Three identical contacts bring the phases into a small servo motor: a cable's plug at one end, the winding's socket at the other. Each is held in a plastic floor that is moulded round it. Distances are from the floor's upper face.
- Plug: spring contact for a 1.0 mm pin. The tip must stand 4.5 above the floor, so that the earth, at 5.5, connects first.
- Floor: glass-filled plastic, 1.4 thick; neighbouring pins are 4 apart. Under it a sleeve of the same plastic, 2.6 across, covers each live pin down to 3.8 below.
- Winding's socket: spring contacts for a 1.0 mm pin, mouths 4.1 below, each with a funnel 1.8 across, bottom 8.7 below. At least 4 mm should go in, found blind during assembly.
- Current 3.1 A continuous, 12 A for short peaks.
- The plug's push and pull must not shift the pin. It is plugged many times, in warm air.
- 60,000 a year.

From 4.5 above the floor to 8.3 below makes a pin 12.8 mm long. It enters the winding's socket by 4.2 and stops 0.4 short of the bottom.

Brass wire of 1.0 mm carries 3.1 A at 3.1 / 0.785 = 3.9 A/mm², and can be upset cold. Gold over nickel keeps the contact resistance low through many matings.

A smooth pin could slide in its plastic, so a collar 1.4 across and 0.5 high sits in the middle of the floor, with 0.45 of plastic above and, thanks to the sleeve, 2.85 below. It needs only (1.4² - 1) × 0.5 = 0.48 mm of extra wire, which one blow of the header gathers.

Both ends taper over 0.3 mm, so that the pin finds the plug and the hidden socket without stubbing. They end 0.65 across, so the socket's funnel catches a pin up to (1.8 - 0.65) / 2 = 0.57 mm off centre.

The part in FreeCAD (millimetres):

```python
"""Power pin."""

import math

import FreeCAD as App
import Part
from FreeCAD import Vector

INSERT_UNDER = -2
CELL_FLOOR = -0.6
PIN_D = 1
PIN_NOSE = 0.3
PIN_COLLAR = 1.4
PIN_COLLAR_H = 0.5
PHASE_PIN = (-8.9, 3.9)


def tan(degrees):
    return math.tan(math.radians(degrees))


def section(points):
    """Half section (radius, z) of a round body."""
    corners = [Vector(r, 0, z) for r, z in points]
    return Part.Face(Part.makePolygon(corners + corners[:1]))


def pin_profile(tail, tip):
    """z = 0 lies 0.6 above the floor's upper face, and the plug's end points up; the collar anchors the pin in the middle of the floor."""
    r, end, low, high = PIN_D / 2, PIN_D / 2 - PIN_NOSE * tan(30), (INSERT_UNDER + CELL_FLOOR - PIN_COLLAR_H) / 2, (INSERT_UNDER + CELL_FLOOR + PIN_COLLAR_H) / 2
    return [(0, tail), (end, tail), (r, tail + PIN_NOSE), (r, low), (PIN_COLLAR / 2, low), (PIN_COLLAR / 2, high), (r, high), (r, tip - PIN_NOSE), (end, tip), (0, tip)]


pin = section(pin_profile(*PHASE_PIN)).revolve(Vector(0, 0, 0), Vector(0, 0, 1), 360)

result = pin
Part.show(result)
```
